- The hinge tube of one gripper jaw, turning on a fixed shaft.
- Datum: the point on the shaft's axis midway between the end plates.
- Shaft: 20 mm across, held in two end plates whose inner faces stand at ±164 mm.
- Bearings: one flanged bush at each end, 25 mm outside and 18 mm long, with a flange 32 mm across and 3.5 mm thick outside the hub. They are pressed in and greased through one M6 nipple.
- Two 8 mm plates with 34.4 mm holes are joined to the hub at ±92 mm. One of them takes the drive.
- Loads: up to 170 N m of torque between the plates, and 1.9 kN on the more heavily loaded bush.
- Motion: about 27° out and back for every sack.
- Cement dust, with greasing between hires.
- 600 a year.

Thick tube does this job with little cutting. I use 34 × 5 mm in S235, which slips into the plates' 34.4 mm holes and welds well. If all 170 N m passed from one plate to the other, the shear would be 29 MPa.

The length is 320 mm. With both flanges it measures 327 mm, which leaves 1 mm of end float between the end plates.

The tube's 24 mm bore is opened to 25 mm at each end, 20 mm deep, so the 18 mm bushes seat on their flanges and not on the step. 4.5 mm of wall stays round them. The seats are reamed after the plates are welded on, since welding pulls the tube out of line.

Between the bushes the bore stands 2 mm clear of the shaft all round. That space is the grease store, filled through an M6 hole at mid-length, so one nipple serves both ends.

CAD program (CadQuery, mm):

```python
"""Jaw hub."""

import cadquery as cq

M6_D = 6
JAW_BUSH_D = 25
JAW_HUB_D, JAW_HUB_WALL, JAW_HUB_L, JAW_SEAT_L = 34, 5, 320, 20

part = (
    cq.Workplane("XY")
    .cylinder(JAW_HUB_L, JAW_HUB_D / 2)
    .faces(">Z")
    .workplane(origin=(0, 0, 0))
    .hole(JAW_HUB_D - 2 * JAW_HUB_WALL)
)
for side in (">Z", "<Z"):
    part = part.faces(side).workplane(origin=(0, 0, 0)).hole(JAW_BUSH_D, JAW_SEAT_L)

# a nipple fills the hub with grease for both bushes
nipple_hole = cq.Workplane("XZ").circle(M6_D / 2).extrude(JAW_HUB_D)

result = part.cut(nipple_hole)
```
